To pull a sprung coupling head down, a gearmotor must carry a track roller round a circle, so that the roller moves 28 mm from top to bottom. The motor's shaft is 12 mm thick and stands 19 mm out of its bracket, the last 15.5 mm of it for the crank, with a 4 x 4 x 12 mm key sunk 2.5 mm, and gives 5 N m; the roller is 16 mm across, on a stud 16 mm long, 6 mm thick, plain for its first 8 mm, with M6 thread beyond. The roller meets up to 230 N and must not work loose over many starts. Two hundred are wanted each year.

This is a crank with 14 mm of throw. A plain disc does the job and can be turned, bored and parted from C45 bar in one go, which is simpler than milling an arm.

It is 40 mm across, which leaves 3 mm of metal outside the stud and 5 mm between stud and bore. It is 16 mm thick, to take the whole stud.

The key carries the torque: 5 N m at 6 mm radius is 833 N. The set screw's 5 mm hole is wider than the 4 mm keyway and takes 3 mm out of each wall, so only 5 mm of the key's straight 8 mm bear. On 5 mm by 1.5 mm that is about 111 MPa, well under C45's yield point of some 300 MPa. The keyway is broached right through, on the side away from the roller, where the metal is thickest. An M5 thread runs in from the rim on that side, so its set screw presses on the key and doesn't scar the shaft.

The stud's hole goes right through. Its first 9 mm are reamed, deeper than the plain shank, so that the M6 thread beyond draws the collar tight. The stud goes in with thread locker, so that it doesn't work loose over many starts.

The part in FreeCAD (millimetres):

```python
"""Cam. A keyed disc that carries the roller; its set screw bears on the key."""

import FreeCAD as App
import Part
from FreeCAD import Vector

CAM_THROW = 28
CAM_D = 40
CAM_W = 16
CAM_BORE = 12
CAM_KEY = (4, 4, 12, 2.5)
ROLLER_STUD = 6


def keyway(key, bore, deep):
    """A DIN 6885 keyway through a hub, on the +x side of its bore."""
    width, height, _, in_shaft = key
    reach = bore / 2 + height - in_shaft + 0.3
    return Part.makeBox(reach, width, deep, Vector(0, -width / 2, 0))


CAM_HOLE, CAM_RIM = CAM_BORE + 0.02, Vector(CAM_D / 2, 0, CAM_W / 2)

cam = Part.makeCylinder(CAM_D / 2, CAM_W)
cam = cam.makeChamfer(0.5, [e for e in cam.Edges if isinstance(e.Curve, Part.Circle)])

sink = CAM_BORE + 1
sink_depth = (sink - CAM_HOLE) / 2
cam = cam.cut(Part.makeCylinder(CAM_HOLE / 2, CAM_W))
cam = cam.cut(Part.makeCone(CAM_HOLE / 2, sink / 2, sink_depth, Vector(0, 0, CAM_W - sink_depth)))
cam = cam.cut(keyway(CAM_KEY, CAM_BORE, CAM_W))
cam = cam.cut(Part.makeCylinder(ROLLER_STUD / 2, CAM_W, Vector(-CAM_THROW / 2, 0, 0)))
cam = cam.cut(Part.makeCylinder(5 / 2, CAM_D / 2, CAM_RIM, Vector(-1, 0, 0)))

result = cam.removeSplitter()
Part.show(result)
```
